A mixer tap's ceramic cartridge has to be held down on its seals. Heights are from the rim of the cup that it sits in.

- Cup: M42×1.5 female thread, 7 mm deep.
- Cartridge: 40 mm across, shoulder at -6 mm, with a 30 mm collar rising to 3 mm.
- A round cover screws on this part above the rim, with 6.5 mm of M42×1.5 female thread. Above that it is 40 mm wide inside up to 10 mm, then closes in.
- Water at 10 bar on three 10.8 mm seals lifts the cartridge with 275 N.
- Tightening torque: 8 to 12 N m, with a common tool, and again when the cartridge is changed years later.
- Hidden and normally dry, up to 80 °C.
- 30,000 a year.

One M42×1.5 thread, 12 mm long, does two jobs: its lower half screws into the cup and its upper half carries the cover. A 1 mm chamfer at each end starts both.

The end face presses on the cartridge's shoulder, and a 31 mm bore clears the 30 mm collar. At 10 N m the clamping force is about 10 / (0.2 × 0.042) = 1.2 kN, over four times the 275 N of the water.

On top stands a hexagon 4 mm high and 36 mm across flats, for a socket. Its corners are turned to 39.4 mm so that the cover passes over them, and 2.5 mm of wall remains at the flats.

Brass CW617N threads cleanly and will still unscrew years later. Hollow bar saves cutting out the middle. Nobody sees the nut, so it stays unplated.

CAD program (OpenSCAD, mm):

```openscad
// Clamp nut. z = 0 is the end face on the cartridge's shoulder, 6 mm below the cup's rim; the hexagon is up.

$fn = 96;

CUP_THREAD = [42, 1.5];
CLAMP_BORE = 31;
CLAMP_THREAD_L = 12;
CLAMP_AF = 36;
CLAMP_CORNERS = 39.4;
CLAMP_H = 16;
CHAMFER = 1;
eps = 0.01;

module hexagon() {
    translate([0, 0, CLAMP_THREAD_L - eps])
        linear_extrude(CLAMP_H - CLAMP_THREAD_L + eps)
            intersection() {
                circle(d = CLAMP_AF / cos(30), $fn = 6);
                circle(d = CLAMP_CORNERS);
            }
}

module thread_body() {
    r = CUP_THREAD[0] / 2;
    rotate_extrude()
        polygon([
            [0, 0],
            [r - CHAMFER, 0],
            [r, CHAMFER],
            [r, CLAMP_THREAD_L - CHAMFER],
            [r - CHAMFER, CLAMP_THREAD_L],
            [0, CLAMP_THREAD_L]
        ]);
}

module nut() {
    difference() {
        union() {
            thread_body();
            hexagon();
        }
        translate([0, 0, -eps])
            cylinder(d = CLAMP_BORE, h = CLAMP_H + 2 * eps);
    }
}

nut();
```
